We need the upper housing of a model-car servo; it also mounts the servo in the car. Heights are from the servo's base, x from its centre.

- Car: bay 42 x 22, seat at 22.3, four 4.5 mm grommet holes on 49.8 x 9.8.
- Housing below: seam 16.4, plinth 38.8 x 18.8 up to 17.4. Four 2 mm tapping screws on 35.4 x 15.4 reach 23.3.
- Gears: 15.9, 17.1 and 17.2 across at x -11.3, -0.07 and 10.16, all below 27.75. The first ends at 24.85; above that the second is only 15.6 across.
- Pins 1.48 at the last two axes, up to 30.2.
- Bearing 6 x 10 x 3 at x -11.3, from 28.05, 81 N. Its 6 mm shaft passes out; the spline for the horn runs from 31.8 to 35.3.
- Lug on that shaft: 2.8 wide, reach 7.3, height 24.85 to 27.65, toward -x at neutral. Stop it at 90 degrees either way, 117 N.
- Label 14 x 16 x 0.15 on top at x 9.4.

Dusty tracks; 20,000 a year.

The horn's pull enters at the bearing and leaves at the mounting holes, so roof and tabs are one moulding in PBT-GF30, which is stiff and hardly swells. The tabs are 2.4 thick.

Walls of 1 mm leave 19 inside for gears of 17.2. The bearing's seat is a full ring with a 1.1 wall, and ribs tie the pin bosses to it and to the side walls.

The lug's flanks lie 1.4 from its axis, so two stop ribs with faces 1.4 past the axis catch it at 90 degrees. Each has a buttress behind it.

The mould parts at the tabs' undersides, so the end walls below them are drafted the other way. Pin holes are drilled in a jig that locates in the bearing seat. The shaft's hole is 6.3, a narrow gap against dust, and the label lies 0.15 below the roof in its recess.

The part in FreeCAD (millimetres):

```python
"""Top case. The constants count heights from the servo's base; the part's own z = 0 is the seam, at 16.4."""

import FreeCAD as App
import Part
from FreeCAD import Vector
from math import radians, sqrt, tan

LENGTH, WIDTH, HEIGHT = 41, 21, 31.8
CORNER_R = 1
UPPER_SEAM = 16.4
SHOULDER = 29.6
DRAFT, RIB_DRAFT, SHUT_OFF = 0.5, 1, 3
FIT = 0.1  # play a side between moulded faces
LEAD_IN = 0.3
RIB, ROOT_R = 1, 0.25
TOP_WALL = 1
STEP_FOOT, STEP_TOP, STEP_R = (36.6, 20), (35.2, 18.8), 0.6
EDGE_R = 0.3
CEILING, EAVES = 30.5, 28.3  # under the roof step and under the shoulder
VAULT_FOOT, VAULT_TOP = (34.6, 18), (33.6, 17)  # the hollow of the roof step
OVER_TABS, TAB_WIDTH, TAB_THICK, TAB_Z, TAB_R = 55.8, 17.6, 2.4, 22.3, 0.7
TAB_EDGE_R, TAB_BLEND_R = 0.15, 0.3
MOUNT_D, MOUNT_PITCH = 4.5, (49.8, 9.8)  # for the grommets of a standard-size servo bay
NOTCH_R, NOTCH_DEPTH = 3.2, 1
SHAFT_HOLE_D, SHAFT_HOLE_R = 6.3, 0.2
LABEL = (14, 16)
LABEL_X = 9.4
LABEL_R = 0.5
LABEL_SUNK, LABEL_PLAY = 0.3, 0.15
SEAT_WALL, HUB_D = 1.1, 3.6
STOP_Z, STOP_THICK, BUTTRESS_LONG = 26, 2.2, 3.8
DECK = 17.4
THRUST_HIGH = 0.2
SCREW_PITCH = (35.4, 15.4)
PILOT_D = 1.7
PILOT_END = 27
TOP_POST_R = 1.75
NYLON_PLAY = (0.03, 0.25)  # backlash once conditioned, and the play under the mating tips in modules
SWELL = 0.03  # the nylon gears are drawn dry, as moulded; their centres stand this much wide, and the damp of the air takes it up
MESH_3 = (0.6, 9, 25, 0.85, 0.35, 0.05, *NYLON_PLAY)  # gear 2 to gear 3
MESH_4 = (0.8, 9, 19, 0.85, 0.4, 0.1, *NYLON_PLAY)  # gear 3 to the output
FACE_1 = 0.8
FACE_2 = 1.8
FACE_3 = 2.6
FACE_4 = 4
GAP = 0.2
GEAR_END_PLAY = 0.2  # of the gears on their pins, under the roof's bosses
WHEEL_GAP, FAST_GAP = 0.3, 0.35  # the second over gear 1, whose rim may float 0.2 and rock 0.06, and gear 2's rock 0.04
PIN_HOLE_D = 1.5
PIN_TOP = 30.2
PIN_END_PLAY = 0.3


def centres(mesh):
    return mesh[0] * (mesh[1] + mesh[2]) / 2


OUTPUT_X = -11.3
MIDDLE_X = OUTPUT_X + centres(MESH_4) + SWELL
SECOND_X = MIDDLE_X + centres(MESH_3) + SWELL
GEAR_1_Z = DECK + THRUST_HIGH
GEAR_2_Z = GEAR_1_Z + FACE_1 + FAST_GAP
GEAR_3_Z = GEAR_2_Z + FACE_2 + WHEEL_GAP
WHEEL_4_TOP = GEAR_3_Z + FACE_4
WHEEL_3_Z = WHEEL_4_TOP + WHEEL_GAP
TRAIN_TOP = WHEEL_3_Z + FACE_3
BOSS_Z = TRAIN_TOP + GEAR_END_PLAY
TOP_PIN_HOLES = [(x, BOSS_Z, PIN_TOP + PIN_END_PLAY - BOSS_Z) for x in (MIDDLE_X, SECOND_X)]
UPPER_BEARING = (6, 10, 3)
UPPER_BEARING_Z = BOSS_Z + FIT
SEAT_PRESS = 0.04
RING = 0.45
RELIEF = 0.1
LUG_WIDE = 2.8


def lean(rise, angle=DRAFT):
    return rise * tan(radians(angle))


def plan(inset):
    return LENGTH - 2 * inset, WIDTH - 2 * inset


def rim(part, z):
    """The edges that lie at z."""
    return [edge for edge in part.Edges if abs(edge.CenterOfMass.z - z) < 0.001]


def outline(length, width, z, r=0):
    """The edges, in order, of a rectangle at z with corners of radius r."""
    ways = [Vector(1, 0, 0), Vector(0, 1, 0), Vector(-1, 0, 0), Vector(0, -1, 0)]
    corners = []
    for u, v in zip(ways, ways[1:] + ways[:1]):
        out = u + v
        centre = Vector(out.x * (length / 2 - r), out.y * (width / 2 - r), z)
        corners.append((centre + u * r, centre + out * (r / sqrt(2)), centre + v * r))
    edges = []
    for corner, following in zip(corners, corners[1:] + corners[:1]):
        if r:
            edges.append(Part.Arc(*corner).toShape())
        edges.append(Part.makeLine(corner[2], following[0]))
    return edges


def outward(face, middle):
    """The face, turned so that its normal points away from the middle of the solid."""
    u_min, u_max, v_min, v_max = face.ParameterRange
    u, v = (u_min + u_max) / 2, (v_min + v_max) / 2
    if face.normalAt(u, v).dot(face.valueAt(u, v) - middle) < 0:
        return face.reversed()
    return face


def extrude_drafted(length, width, r, z, amount, angle=DRAFT):
    """Extrudes a rectangle with corners of radius r along z. It narrows on its way, or widens if the angle is negative."""
    inset = lean(abs(amount), angle)
    start = outline(length, width, z, r)
    end = outline(length - 2 * inset, width - 2 * inset, z + amount, r - inset if r else 0)
    faces = []
    for a, b in zip(start, end):
        p, q = a.valueAt(a.FirstParameter), b.valueAt(b.FirstParameter)
        if isinstance(a.Curve, Part.Circle):
            faces.append(Part.makeLine(p, q).revolve(a.Curve.Center, Vector(0, 0, 1), 90))
        else:
            faces.append(Part.Face(Part.makePolygon([p, a.valueAt(a.LastParameter), b.valueAt(b.LastParameter), q, p])))
    faces += [Part.Face(Part.Wire(start)), Part.Face(Part.Wire(end))]
    middle = Vector(0, 0, z + amount / 2)
    return Part.Solid(Part.Shell([outward(face, middle) for face in faces]))


def disc_drafted(r, z, amount, angle=DRAFT):
    """Extrudes a circle along z, with the same draft."""
    end_r = r - lean(abs(amount), angle)
    if amount < 0:
        return Part.makeCone(end_r, r, -amount, Vector(0, 0, z + amount))
    return Part.makeCone(r, end_r, amount, Vector(0, 0, z))


def bore(d, depth, mouth=LEAD_IN, angle=0):
    """A hole from z = 0 upward, with a chamfer at its mouth."""
    points = [(0, 0), (d / 2 + mouth, 0), (d / 2, mouth), (d / 2 - lean(depth - mouth, angle), depth), (0, depth), (0, 0)]
    profile = Part.Face(Part.makePolygon([Vector(x, 0, z) for x, z in points]))
    return profile.revolve(Vector(0, 0, 0), Vector(0, 0, 1), 360)


def grid(pitch_x, pitch_y):
    return [Vector(x * pitch_x / 2, y * pitch_y / 2, 0) for x in (-1, 1) for y in (-1, 1)]


def case_room(mouth, depth, inset, post_r):
    """The drafted hollow of a case piece from the height of its mouth, with round roots and the four screw posts left standing."""
    room = extrude_drafted(*plan(inset), 0, mouth, depth)
    post = extrude_drafted(4 * post_r, 4 * post_r, post_r, mouth, depth, -DRAFT)
    room = room.cut([post.translated(p) for p in grid(SCREW_PITCH[0] + 2 * post_r, SCREW_PITCH[1] + 2 * post_r)])
    upright = [edge for edge in room.Edges if edge.BoundBox.ZLength > depth / 2]
    room = room.makeFillet(2 * ROOT_R, [edge for edge in upright if max(abs(edge.CenterOfMass.x) - LENGTH / 2, abs(edge.CenterOfMass.y) - WIDTH / 2) > -inset - RIB / 2])
    return room.makeFillet(ROOT_R, rim(room, mouth + depth))


def under_tabs():
    """The strip under both tabs of the top case, which the mould forms from below."""
    top = TAB_WIDTH / 2
    foot = top + lean(TAB_Z - UPPER_SEAM, SHUT_OFF)
    points = [(-foot, UPPER_SEAM), (foot, UPPER_SEAM), (top, TAB_Z), (-top, TAB_Z), (-foot, UPPER_SEAM)]
    profile = Part.Face(Part.makePolygon([Vector(-OVER_TABS, y, z) for y, z in points]))
    return profile.extrude(Vector(2 * OVER_TABS, 0, 0))


seat_r, seat_top = UPPER_BEARING[1] / 2, UPPER_BEARING_Z + UPPER_BEARING[2]
output = Vector(OUTPUT_X, 0, 0)
pins, tab_top = [Vector(MIDDLE_X, 0, 0), Vector(SECOND_X, 0, 0)], TAB_Z + TAB_THICK

# Walls and stepped roof
case = extrude_drafted(LENGTH, WIDTH, CORNER_R, UPPER_SEAM, SHOULDER - UPPER_SEAM)
case = case.makeFillet(EDGE_R, rim(case, SHOULDER))
step = Part.makeLoft([Part.Wire(outline(*STEP_FOOT, SHOULDER, STEP_R)), Part.Wire(outline(*STEP_TOP, HEIGHT, STEP_R))], True, True)
case = case.fuse(step).removeSplitter()
case = case.makeFillet(EDGE_R, rim(case, HEIGHT))

# Under the tabs the end walls take their draft the other way
ends = extrude_drafted(LENGTH, WIDTH, 0, UPPER_SEAM, TAB_Z - UPPER_SEAM, -DRAFT).common(under_tabs())
case = case.fuse(ends).removeSplitter()

# Mounting tabs and the label's recess
tabs = extrude_drafted(OVER_TABS, TAB_WIDTH, TAB_R, TAB_Z, TAB_THICK, RIB_DRAFT)
case = case.fuse(tabs).removeSplitter()
case = case.makeFillet(TAB_BLEND_R, [edge for edge in rim(case, tab_top) if abs(edge.CenterOfMass.x) < LENGTH / 2])
case = case.makeFillet(TAB_EDGE_R, [edge for edge in rim(case, tab_top) if abs(edge.CenterOfMass.x) > LENGTH / 2 + TAB_BLEND_R])
mount = disc_drafted(MOUNT_D / 2, tab_top, -TAB_THICK, RIB_DRAFT)
notch = disc_drafted(NOTCH_R, tab_top, -TAB_THICK, RIB_DRAFT).translated(Vector(OVER_TABS / 2 + NOTCH_R - NOTCH_DEPTH, 0, 0))
notches = [notch, notch.rotated(Vector(0, 0, 0), Vector(0, 0, 1), 180)]
case = case.cut([mount.translated(p) for p in grid(*MOUNT_PITCH)] + notches)
label = extrude_drafted(LABEL[0] + 2 * LABEL_PLAY, LABEL[1] + 2 * LABEL_PLAY, LABEL_R, HEIGHT, -LABEL_SUNK, SHUT_OFF)
case = case.cut(label.translated(Vector(LABEL_X, 0, 0)))

# Gear chamber, whose posts stand on the deck
case = case.cut(extrude_drafted(*plan(TOP_WALL), EDGE_R, UPPER_SEAM, DECK - UPPER_SEAM))
vault = Part.makeLoft([Part.Wire(outline(*VAULT_FOOT, EAVES)), Part.Wire(outline(*VAULT_TOP, CEILING))], True, True)
chamber = vault.fuse(Part.makeBox(LENGTH, WIDTH, EAVES - DECK, Vector(-LENGTH / 2, -WIDTH / 2, DECK))).removeSplitter()
chamber = chamber.common(case_room(DECK, CEILING - DECK, TOP_WALL + lean(DECK - UPPER_SEAM), TOP_POST_R))
case = case.cut(chamber).removeSplitter()

# Bearing seat, pin bosses, and the ribs that tie them to the walls
seat = disc_drafted(seat_r + SEAT_WALL, CEILING, UPPER_BEARING_Z - CEILING, RIB_DRAFT)
seat = seat.rotated(Vector(0, 0, 0), Vector(0, 0, 1), 180).translated(output)  # the cone's seam goes inside the block
block_long = seat_r + SEAT_WALL + GAP
block = extrude_drafted(block_long, 2 * seat_r, 0, CEILING, UPPER_BEARING_Z - CEILING, RIB_DRAFT)
case = case.fuse([seat, block.translated(Vector(OUTPUT_X - block_long / 2, 0, 0))]).removeSplitter()
hub = disc_drafted(HUB_D / 2, CEILING, BOSS_Z - CEILING, RIB_DRAFT)
case = case.fuse([hub.translated(p) for p in pins]).removeSplitter()
rib = extrude_drafted(RIB, STEP_TOP[1], 0, CEILING, EAVES + GAP - CEILING, RIB_DRAFT)
spine = extrude_drafted(SECOND_X - OUTPUT_X - seat_r, RIB, 0, CEILING, EAVES + GAP - CEILING, RIB_DRAFT)
spine = spine.translated(Vector((OUTPUT_X + seat_r + SECOND_X) / 2, 0, 0))
case = case.fuse([rib.translated(p) for p in pins] + [spine]).removeSplitter()

# The two stops that the output gear's lug meets, each with a buttress behind it
stop_x = OUTPUT_X + LUG_WIDE / 2
stops = extrude_drafted(STOP_THICK, plan(TOP_WALL)[1], 0, STOP_Z, CEILING - STOP_Z, -DRAFT)
stops = stops.translated(Vector(stop_x + STOP_THICK / 2, 0, 0))
buttress = extrude_drafted(BUTTRESS_LONG, RIB, 0, STOP_Z, CEILING - STOP_Z, -DRAFT)
buttresses = [buttress.translated(Vector(stop_x + BUTTRESS_LONG / 2, y, 0)) for y in (-seat_r - SEAT_WALL, seat_r + SEAT_WALL)]
stops = stops.fuse(buttresses).removeSplitter()
case = case.fuse(stops).removeSplitter()
case = case.cut(disc_drafted(seat_r + LEAD_IN + FIT, UPPER_BEARING_Z, STOP_Z - UPPER_BEARING_Z, -RIB_DRAFT).translated(output))

# Bores; the seat's floor is relieved over the inner ring
case = case.cut(bore(UPPER_BEARING[1] - SEAT_PRESS, UPPER_BEARING[2]).translated(Vector(OUTPUT_X, 0, UPPER_BEARING_Z)))
case = case.cut(Part.makeCylinder(UPPER_BEARING[0] / 2 + RING + FIT, RELIEF, Vector(OUTPUT_X, 0, seat_top)))
case = case.cut(disc_drafted(SHAFT_HOLE_D / 2, seat_top, HEIGHT - seat_top, -SHUT_OFF).translated(output)).removeSplitter()
circles = [edge for edge in rim(case, HEIGHT) if isinstance(edge.Curve, Part.Circle)]
case = case.makeFillet(SHAFT_HOLE_R, [edge for edge in circles if abs(2 * edge.Curve.Radius - SHAFT_HOLE_D) < GAP])
for x, z, depth in TOP_PIN_HOLES:
    case = case.cut(bore(PIN_HOLE_D, depth).translated(Vector(x, 0, z)))
pilot = bore(PILOT_D, PILOT_END - DECK, angle=DRAFT)
case = case.cut([pilot.translated(p + Vector(0, 0, DECK)) for p in grid(*SCREW_PITCH)]).removeSplitter()

result = case.translated(Vector(0, 0, -UPPER_SEAM))
Part.show(result)
```
